Design the toothed disc that turns a rubber track round at the front of an underwater crawler. Two discs share one fixed axle, one each side of the track's middle. All widths here are measured from that middle.

- Track: round teeth of 7 mm radius, centred 2 mm beneath its inner face, in rows from 32 to 50 mm. Pitch is 22.36 mm along cords 2.67 mm beneath the inner face. The upper run leaves level, with its inner face 40 mm above the axle. The disc must also guide the track sideways.
- Axle: 14.9 mm journal between a shoulder at 26.7 mm and a 19 mm washer at 45.8 mm.
- Bearings: two flanged plain bushes, 15 × 17 mm, 9 mm long with a 23 × 1 mm flange.

The worst load is 2.6 kN on each disc, at up to 63 r/min in silty fresh or sea water. We need 160 a year.

The level upper run fixes the radius at 40 mm. At the cords, 2π × 42.67 / 22.36 gives 12 teeth.

I turn the disc from acetal rod, which tolerates water, and mill the tooth gaps. Each gap has a 7.5 mm radius, which leaves 0.5 mm round the track's teeth. The cutter stops 3 mm short of the inner face. That leaves a plain rim from 28 to 31 mm, which runs beside the tooth row with 1 mm of play and guides the track.

The disc is 19 mm thick, but the axle leaves only 16.5 mm between the bush flanges. A recess 24 mm across and 2.5 mm deep takes the outer flange, so the teeth can still reach out to 47 mm. The 16.95 mm bore grips both bushes. Their pressure is 2,600 / (15 × 18) = 9.6 MPa.

The model, in CadQuery:

```python
"""Idler. It turns about z, and z = 0 is its inner face, 28 mm from the track's middle."""

import cadquery as cq

TOOTH_R, TOOTH_SINK, TOOTH_PLAY = 7, 2, 0.5  # round teeth, their centres sunk into the carcass
ROW_X = 32
TEETH_X = ROW_X - 1  # from the track's middle; up to here the disc is a plain rim, which runs beside the tooth row and guides the track
IDLER_D, IDLER_TEETH, IDLER_T, IDLER_X, IDLER_RECESS = 80, 12, 19, 28, (24, 2.5)
WHEEL_BUSH = (15, 17)
BUSH_PRESS = 0.05


def tooth_gaps(d, teeth, z, t):
    """What is cut from a wheel for the track's round teeth; it leaves a tooth on +x."""
    return (
        cq.Workplane("XY", origin=(0, 0, z))
        .polarArray(d / 2 + TOOTH_SINK, 180 / teeth, 360, teeth)
        .circle(TOOTH_R + TOOTH_PLAY)
        .extrude(t)
    )


WHEEL_SEAT_D = WHEEL_BUSH[1] - BUSH_PRESS
IDLER_FLOOR = IDLER_T - IDLER_RECESS[1]

recess = cq.Workplane("XY", origin=(0, 0, IDLER_FLOOR)).circle(IDLER_RECESS[0] / 2).extrude(IDLER_RECESS[1])

idler = (
    cq.Workplane("XY")
    .circle(IDLER_D / 2)
    .circle(WHEEL_SEAT_D / 2)
    .extrude(IDLER_T)
    .cut(recess)
    .edges("%CIRCLE")
    .edges(cq.selectors.RadiusNthSelector(0))
    .chamfer(0.4)
    .cut(tooth_gaps(IDLER_D, IDLER_TEETH, TEETH_X - IDLER_X, IDLER_T))
)

result = idler
```
